- Lid over the belt room in one side of a robot's forearm; it comes off to service the belt.
- Datum: the wrist axis, x toward the tool, z up, seen from outside; heights from the forearm's flat rim.
- The rim's outline is drawn tight round circles at (0, 0) R54, (−361, 76) R16, (−420, 48) R9 and (−408, −16) R9. Its lower edge is hollowed by R500 about (−219, −511). The rim is 5 mm wide.
- M4 threads in the rim's bosses: (−363, 85), (−236, 72.5), (−102, 58.5), (48, 3), (−43, −37.5), (−153, −9), (−280, −8.5), (−409, −17).
- Turning parts inside: a 24 mm hub at (0, 0), 16 mm high; a 14 mm shaft at (−322, 44), 14 mm high, which can shift 2 mm along x. Each carries a pulley 36 mm across, up to 9 mm high, with a belt between them.
- Stands in wet overspray, IP54. Knocks only.
- 200 a year.

The lid is a shallow tray, 483 mm long, with a curved outline and a closed edge. Folded sheet would need welded corners all the way round, and 200 a year do not pay for a die. It is sand cast in A356, with 1.5° of draft.

The highest turning part is 16 mm above the rim. The inside is 18 mm deep and the wall 4 mm, so the face stands at 22 mm with 2 mm to spare over the hub. Above a 6 mm skirt the sides slope in to a smaller face.

Eight bosses run down to the rim level. Their counterbores leave 5 mm under the screw heads, so an M4 × 12 does for a 22 mm deep lid and the heads lie 13 mm below the face. The counterbores break out through the sloping sides, though: at (−43, −37.5) and (−409, −17) the outer edge of the head stands about 1 mm proud of the slope. The seat under each head stays whole, and so does the boss wall toward the belt, so the screws hold and no spray gets in there. The rim is milled flat in one pass, to seal on a film of gasket, and the cover is painted.

The model, in FreeCAD:

```python
"""Near cover: x and z from the wrist axis; the rim lies at y = -68, and heights run from it toward -y."""

import math
import FreeCAD as App
import Part
from FreeCAD import Vector

DRAFT = 1.5
CLEARANCE = {4: 4.5}


def sketch(outline, level=0, inset=0):
    """An outline as a wire: a string drawn anticlockwise round circles (u, v, radius), hollow ones negative."""
    circles = [(Vector(u, level, v), r - inset) for u, v, r in outline]
    normals = []
    for (a, p), (b, q) in zip(circles, [*circles[1:], circles[0]]):
        normals.append(math.atan2(b.z - a.z, b.x - a.x) - math.acos((p - q) / (b - a).Length))
    edges = []
    for k, (centre, r) in enumerate(circles):
        turn = (normals[k] - normals[k - 1]) % math.tau - math.tau * (r < 0)
        arc = [centre + Vector(math.cos(t), 0, math.sin(t)) * r for t in (normals[k] - turn, normals[k] - turn / 2, normals[k])]
        following, q = circles[(k + 1) % len(circles)]
        end = following + Vector(math.cos(normals[k]), 0, math.sin(normals[k])) * q
        edges += [Part.Arc(*arc).toShape(), Part.LineSegment(arc[2], end).toShape()]
    return Part.Wire(edges)


def lofted(*sections, edge):
    """A solid through sections (outline, level, inset); the last one's edge is rounded."""
    solid = Part.makeLoft([sketch(*section) for section in sections], True, True)
    last = min(solid.Faces, key=lambda f: f.CenterOfMass.y)
    return solid.makeFillet(edge, last.Edges)


def taper(height):
    return abs(height) * math.tan(math.radians(DRAFT))


COVER_WALL = 4.5
PRONG_RIM = 68
PRONG_COVER_FACE = 90
PRONG_SKIRT = 6
PRONG_R = 54
PRONG_FRONT = [(-219, -511, -500), (0, 0, PRONG_R), (-361, 76, 16)]  # arch, tip, crown
PRONG = [*PRONG_FRONT, (-420, 48, 9), (-408, -16, 9)]
PRONG_FACE = [(-219, -511, -514), (0, 0, PRONG_R - 13), (-359, 73, 7), (-396, 45, 5), (-386, -2, 5)]
PRONG_SCREW_SPOTS = [(-363, 85), (-236, 72.5), (-102, 58.5), (48, 3), (-43, -37.5), (-153, -9), (-280, -8.5), (-409, -17)]
SCREW_SIZE = 4
SCREW_GRIP = 5


def prong_cover_body():
    return lofted(
        (PRONG, -PRONG_RIM, 0),
        (PRONG, -(PRONG_RIM + PRONG_SKIRT), taper(PRONG_SKIRT)),
        (PRONG_FACE, -PRONG_COVER_FACE, 0),
        edge=3,
    )


def screw_boss(u, v):
    """A drafted boss from the cover face to 1 past the rim, its seam buried in the nearby wall."""
    height = PRONG_COVER_FACE - PRONG_RIM + 1
    boss = Part.makeCone(7.5, 7.5 - taper(height), height)
    if u > 0:
        seam = 0
    else:
        seam = -90 if v > 0 else 90
    turn = App.Rotation(Vector(0, 1, 0), seam) * App.Rotation(Vector(1, 0, 0), -90)
    boss.Placement = App.Placement(Vector(u, -PRONG_COVER_FACE, v), turn)
    return boss


def prong_cover_room():
    skirt, wall = PRONG_SKIRT - 1.5, COVER_WALL - 0.5
    room = lofted(
        (PRONG, -(PRONG_RIM - 1), wall - taper(1)),
        (PRONG, -(PRONG_RIM + skirt), wall + taper(skirt)),
        (PRONG_FACE, -(PRONG_COVER_FACE - wall), 2),
        edge=2,
    )
    for u, v in PRONG_SCREW_SPOTS:
        room = room.cut(screw_boss(u, v))
    return room


def prong_cover_holes():
    seat = PRONG_RIM + SCREW_GRIP
    along = Vector(0, 1, 0)
    holes = []
    for u, v in PRONG_SCREW_SPOTS:
        holes.append(Part.makeCylinder(8 / 2, PRONG_COVER_FACE - seat, Vector(u, -PRONG_COVER_FACE, v), along))
        holes.append(Part.makeCylinder(CLEARANCE[SCREW_SIZE] / 2, SCREW_GRIP, Vector(u, -seat, v), along))
    return holes


part = prong_cover_body().cut(prong_cover_room())
for hole in prong_cover_holes():
    part = part.cut(hole)

result = part
Part.show(result)
```
